We need the piece that shuts the rear of a rotating air cylinder, holds a collet and locates the chuck on its spindle adaptor. Heights run forward from the adaptor's face; angles start at an M4 thread.

The adaptor has a 60 mm register under 4 mm high, and four M5 threads, evenly spaced from 45°, on an 82 mm circle. The 95 mm body meets the cover at 12. Its 63 mm cylinder is full size from 14.8, and a 74 mm rebate holds an O-ring. It offers four M4 threads on the 82 mm circle, a 4 mm dowel at 67.5° standing out 5.5, and closing-air holes at radius 33.75, at 100° and 280°.

The piston rests at 18.5. Its sleeve has a 25 mm bore from 19 to 29, with a 1.2 mm lead-in, and moves forward 2.5. The collet has a 19 mm shank and an M18 x 1.2 thread; users lock it with a 2.5 mm hex key. Air reaches 0.7 MPa. Make 800 a year.

The recess, the spigot and both faces decide how true the chuck runs. I turn the cover from toughened 42CrMo4 bar and grind these in one holding. The steel also suits a thread that sees many collet changes.

The spigot is 63.01 mm, 0.01 mm tight in the cylinder, so the joint has no play. It grips over 3.4 mm, and two M4 threads jack it off again. Air acts out to the rebate: π/4 × (74² − 25²) × 0.7 = 2.7 kN, or 670 N on each of four M4 screws. Two notches 6 mm wide lead the closing air from the body's holes under the piston.

A 24.85 mm hub enters the sleeve without guiding it. Its O-ring groove starts at 23 mm, just ahead of the sleeve's lead-in at full stroke (22.7 mm). Two M5 threads, opposite each other and open to the rim, take the locking screws.

The model, in build123d:

```python
"""Rear cover. Shuts the cylinder, holds the collet by its thread and locates the chuck on its adaptor."""

import math
from build123d import *

EDGE = 0.5  # chamfer of outer edges and pilots
BREAK = 0.3  # chamfer of holes and small edges
LEAD, LEAD_LENGTH = 0.5, 1.2  # lead-in that a seal passes, radial and axial
RELIEF, RELIEF_WIDTH = 0.3, 1.1  # grinding relief at a shoulder
DRILL_ANGLE = 118
CLEARANCE = {3: 3.4, 4: 4.5, 5: 5.5}
FLANGE_D = 95
BOLT, BOLT_CIRCLE, BOLT_TURN = 5, 82, 45
RECESS_D, RECESS_DEPTH = 60, 4  # takes the spindle adaptor's register; ground in one holding with the spigot
SEAM = 12
SPIGOT_PRESS = 0.01  # ground and paired with the cylinder: the screws draw it home, and it centres the body without play
COVER_SCREW = 4
COVER_SINK_D, COVER_SINK = 8, 4.5
DOWEL_TURN, DOWEL_HOLE_DEPTH = 67.5, 6.5  # the dowel enters before the spigot grips, and the cover goes on one way only
JACK_TURN = 157.5  # two threads in which the cover's own screws jack it off
COLLET_THREAD = 18
COLLET_THREAD_TOP = 16.5
CYLINDER_D = 63
FLOOR = 18.5
HUB_D, HUB_TOP, HUB_BORE, HUB_PLAY = 25, 27, 19.5, 0.15  # the sleeve's tail slides on the cover's hub
PIN_HOLE_D = 4.2
GLAND, GLAND_WIDTH = 1.25, 2  # for a 1.5 cord
HUB_SEAL_Z = 24
LOCK_SCREW = 5
LOCK_Z = 8
LOCK_TURN = 22.5
LOCK_THREAD_R = 21
CLOSE_TURN = 100
NOTCH_WIDTH, NOTCH_FLOOR, NOTCH_FROM, NOTCH_TO = 6, SEAM - 1.5, 28, 31.8  # in the cover's spigot


def half_section(*points):
    """The half section of a round piece, from its corners as (diameter, height)."""
    with BuildSketch(Plane.XZ) as section:
        with BuildLine():
            Polyline(*[(d / 2, z) for d, z in points], close=True)
        make_face()
    return section.sketch


def band(d0, d1, z0, width):
    """The half section of a groove or a plain ring."""
    return half_section((d0, z0), (d1, z0), (d1, z0 + width), (d0, z0 + width))


def point_length(d):
    """How far a drill's point reaches beyond its full diameter."""
    return d / 2 / math.tan(math.radians(DRILL_ANGLE / 2))


def hole(*steps, mouth=0):
    """A drilled hole that goes down from z = 0 in steps of (diameter, depth), with a chamfer at its mouth."""
    first, (last, end) = steps[0][0], steps[-1]
    corners, top = [(0, 0), (first + 2 * mouth, 0)], mouth
    for d, depth in steps:
        corners += [(d, -top), (d, -depth)]
        top = depth
    with BuildPart() as tool:
        revolve(half_section(*dict.fromkeys(corners), (0, -end - point_length(last))), Axis.Z)
    return tool.part


def around(circle, z, turn, count, down=False):
    """Places on a pitch circle, looking up the bore or down it."""
    return [Rot(0, 0, turn + 360 * i / count) * Pos(circle / 2, 0, z) * Rot(180 * down, 0, 0) for i in range(count)]


def radial(r, z, turn, count=1):
    """Places at radius r that look away from the bore."""
    return [place * Rot(0, 90, 0) for place in around(2 * r, z, turn, count)]


spigot, hub = CYLINDER_D + SPIGOT_PRESS, HUB_D - HUB_PLAY
with BuildPart() as cover:
    revolve(half_section(
        (0, 0), (FLANGE_D - 2 * EDGE, 0), (FLANGE_D, EDGE), (FLANGE_D, SEAM - EDGE), (FLANGE_D - 2 * EDGE, SEAM), (spigot, SEAM),
        (spigot, FLOOR - BREAK), (spigot - 2 * BREAK, FLOOR), (hub, FLOOR), (hub, HUB_TOP - LEAD_LENGTH), (hub - 2 * LEAD, HUB_TOP), (0, HUB_TOP)), Axis.Z)
    revolve(band(HUB_D - 2 * GLAND, HUB_D, HUB_SEAL_Z - GLAND_WIDTH / 2, GLAND_WIDTH), Axis.Z, mode=Mode.SUBTRACT)
    # Locating recess, the collet's thread, and the bore for its shank
    revolve(half_section(
        (0, 0), (RECESS_D + 2 * EDGE, 0), (RECESS_D, EDGE), (RECESS_D, RECESS_DEPTH), (COLLET_THREAD + 2 * BREAK, RECESS_DEPTH),
        (COLLET_THREAD, RECESS_DEPTH + BREAK), (COLLET_THREAD, COLLET_THREAD_TOP), (HUB_BORE, COLLET_THREAD_TOP + (HUB_BORE - COLLET_THREAD) / 2),
        (HUB_BORE, HUB_TOP - BREAK), (HUB_BORE + 2 * BREAK, HUB_TOP), (0, HUB_TOP)), Axis.Z, mode=Mode.SUBTRACT)
    revolve(band(0, RECESS_D + 2 * RELIEF, RECESS_DEPTH - RELIEF_WIDTH, RELIEF_WIDTH), Axis.Z, mode=Mode.SUBTRACT)
    # Holes for bolts and screws, jacking threads, and the dowel's hole
    with Locations(*around(BOLT_CIRCLE, 0, BOLT_TURN, 4, down=True)):
        add(hole((CLEARANCE[BOLT], SEAM), mouth=BREAK), mode=Mode.SUBTRACT)
    with Locations(*around(BOLT_CIRCLE, 0, 0, 4, down=True)):
        add(hole((COVER_SINK_D, COVER_SINK), (CLEARANCE[COVER_SCREW], SEAM), mouth=BREAK), mode=Mode.SUBTRACT)
    with Locations(*around(BOLT_CIRCLE, 0, JACK_TURN, 2, down=True)):
        add(hole((COVER_SCREW, SEAM), mouth=BREAK), mode=Mode.SUBTRACT)
    with Locations(*around(BOLT_CIRCLE, SEAM, DOWEL_TURN, 1)):
        add(hole((PIN_HOLE_D, DOWEL_HOLE_DEPTH), mouth=BREAK), mode=Mode.SUBTRACT)
    # The hex key reaches the locking screws from the rim
    with Locations(*radial(FLANGE_D / 2, LOCK_Z, LOCK_TURN, 2)):
        add(hole((CLEARANCE[LOCK_SCREW], FLANGE_D / 2 - LOCK_THREAD_R), (LOCK_SCREW, (FLANGE_D - COLLET_THREAD + LOCK_SCREW) / 2)), mode=Mode.SUBTRACT)
    # Notches lead the closing air under the piston
    with BuildSketch(Plane.XY.offset(NOTCH_FLOOR)):
        with PolarLocations((NOTCH_FROM + NOTCH_TO) / 2, 2, CLOSE_TURN):
            SlotCenterToCenter(NOTCH_TO - NOTCH_FROM, NOTCH_WIDTH)
    extrude(amount=FLOOR - NOTCH_FLOOR, mode=Mode.SUBTRACT)

result = cover.part
```
